- Five of these in a row form the insulating rotor of a four-pole switch. They turn the contact bridges and keep them from the steel shaft inside. That makes 15,000 a year.
- Shaft: 8 mm, turning freely inside the row.
- Bridges: one between each two sleeves, at 29 mm pitch, 2.8 mm thick. Each must float 0.5 mm either way along the shaft. Its hole is a 12.15 mm square with corners cut to a 14.55 mm circle.
- Chamber walls: each sleeve passes a 17.3 mm hole in a 2.5 mm wall.
- The front end of the row runs in a 14.6 mm hole in a steel plate.
- The rear end is turned by a plastic bush. Its nose, an 11.9 mm square with corners cut to a 14.3 mm circle, reaches 6.5 mm into the last sleeve.
- Torque: 4.5 N m if the handle is forced while contacts are welded.
- Surface path from bridge to shaft: at least 8 mm.
- Indoors, dry; one slide at most in the mould.

The row must pass torque and insulate at every joint, so each sleeve plugs into the next. Glass-filled PA6 V0 is tough enough for the snap of a switch, and the shape moulds without a slide.

- **Body:** 17 mm across and 23.8 mm long.
- **Dog:** 12 mm long with four 12 mm flats. It carries a bridge or, at the front, runs in the steel plate.
- **Socket:** 6.8 mm deep. The dog bottoms in it, which sets the 29 mm pitch and leaves 5.2 mm for the 2.8 mm bridge.
- **Insulation:** from bridge to shaft the path is 0.7 mm to the socket, 6.8 mm along it and 1.8 mm across the dog's end, 9.3 mm in all.
- **Strength:** taken as a tube of 11.9 mm with an 8.4 mm bore, the dog sees about 18 MPa of shear at 4.5 N m.

The bore narrows from 8.85 to 8.2 mm and stays free on the shaft.

The model, in FreeCAD:

```python
"""Rotor sleeve."""

import math

import FreeCAD as App
import Part
from FreeCAD import Vector

PITCH = 29
SLEEVE_GAP = 5.2
SLEEVE_D, DOG_D, DOG_FLATS, DOG_L = 17, 14.4, 12, 12
SHAFT = 8
DRAFT = math.tan(math.radians(0.5))


def peg(d, height):
    """Round boss or hole, narrowing upwards by the draft."""
    return Part.makeCone(d / 2, d / 2 - height * DRAFT, height)


def dog_wire(z, inset):
    """Outline of the dog at height z, drawn in by the inset."""
    r = DOG_D / 2 - inset
    flat = DOG_FLATS / 2 - inset
    half = math.sqrt(r**2 - flat**2)
    mid = r * math.sqrt(0.5)
    side = Part.LineSegment(Vector(flat, -half, z), Vector(flat, half, z)).toShape()
    corner = Part.Arc(Vector(flat, half, z), Vector(mid, mid, z), Vector(half, flat, z)).toShape()
    edges = []
    for i in range(4):
        for edge in (side, corner):
            edges.append(edge.rotated(Vector(0, 0, 0), Vector(0, 0, 1), 90 * i))
    return Part.Wire(edges)


def dog(z0, z1):
    """The four flats by which a sleeve drives its contacts."""
    return Part.makeLoft([dog_wire(z0, 0), dog_wire(z1, (z1 - z0) * DRAFT)], True, True)


body = PITCH - SLEEVE_GAP
sleeve = peg(SLEEVE_D, body).fuse(dog(body, body + DOG_L)).removeSplitter()
sleeve = sleeve.cut(dog(0, DOG_L - SLEEVE_GAP))
sleeve = sleeve.cut(peg(SHAFT + 0.85, body + DOG_L))

result = sleeve
Part.show(result)
```
